A filter wheel has to be fixed to a small stepper's shaft, and removable again. Datum is the wheel's motor-side face, positive toward the motor.

The wheel is 120 mm across, 4 mm thick and weighs 0.1 kg with its filters. It has a 10 mm centre bore and three 3.4 mm holes on a 19 mm circle, for M3 x 8 screws put in from the far side. Filters begin 20.8 mm from the axis.

The shaft is 5 mm with a flat 0.5 mm deep, and reaches from -5 mm into the motor; the flat ends at +10. The pocket floor is at +9, with a 22 mm hole in it; the motor's pilot begins at +12. This part may not stand out beyond the wheel's far face. It goes on the shaft first, the wheel last.

Half a turn takes one second. 1,500 a year, dry indoor use.

Bore, spigot and flange must share one axis or the wheel wobbles, so the hub is turned in one chucking, from 6061-T6.

- Bore 5.02 mm: a close slide on the shaft.
- Spigot 9.94 x 3.5 mm: centres the wheel and stops 0.5 mm inside its far face. A 0.4 mm lead helps it in.
- Flange 26 x 4 mm: clear of the filters. An M3 x 8 through the 4 mm wheel leaves 4 mm of thread, which the flange uses fully.
- Boss 14 mm across, ending at 9.5 mm: it enters the 22 mm hole and stays 2.5 mm off the motor's pilot.

One M3 set screw in the boss, 6.5 mm from the wheel, bears on the shaft's flat. Half a turn in a second needs about ½ x 0.1 x 0.06² x 12.6 = 2.3 mNm, or roughly 1 N at the flat. The screw hole lies between two of the flange's threads.

The part in build123d (millimetres):

```python
"""Wheel hub."""

from functools import cache
from math import cos, radians, sin
from build123d import *

HUB_D = 14
HUB_FLANGE = (26, 4)
HUB_SPIGOT = (10, 3.5)
HUB_L = 9.5
HUB_LEAD = 0.4
HUB_BOLT_R = 9.5
SET_SCREW_AT = 6.5
SHAFT_D = 5
HUB_BORE = SHAFT_D + 0.02
HUB_FIT = HUB_SPIGOT[0] - 0.06


def places(plane, points, lift=0, flip=False):
    """Places on a plane, lifted along its normal, and turned over if flip."""
    return [plane.location * Pos(u, v, lift) * Rot(X=180 * flip) for u, v in points]


HUB_BOLTS = [(HUB_BOLT_R * cos(radians(a)), HUB_BOLT_R * sin(radians(a))) for a in (60, 180, 300)]


def pins(spots, d, start, end, draft=0):
    """Cylinders or drafted cones along the axes of places, d across at start."""
    low = d - 2 * abs(end - start) * sin(radians(draft))
    axis = Plane((0, 0, start), z_dir=(0, 0, end - start))
    pin = Solid.make_cone(d / 2, low / 2, abs(end - start), axis) if draft else Solid.make_cylinder(d / 2, abs(end - start), axis)
    return [spot * pin for spot in spots]


@cache
def make_wheel_hub():
    bore, spigot, rim, boss = HUB_BORE / 2, HUB_FIT / 2, HUB_FLANGE[0] / 2, HUB_D / 2
    with BuildPart() as hub:
        with BuildSketch(Plane.XZ):
            Polygon((bore, -HUB_SPIGOT[1]), (spigot - HUB_LEAD, -HUB_SPIGOT[1]), (spigot, HUB_LEAD - HUB_SPIGOT[1]), (spigot, 0), (rim, 0), (rim, HUB_FLANGE[1]),
                    (boss, HUB_FLANGE[1]), (boss, HUB_L), (bore, HUB_L), align=None)
        revolve()
        with Locations(*HUB_BOLTS):
            Hole(1.5)
        add(pins(places(Plane.YZ, [(0, SET_SCREW_AT)]), 3, 0, boss), mode=Mode.SUBTRACT)
    return hub.part


result = make_wheel_hub()
```
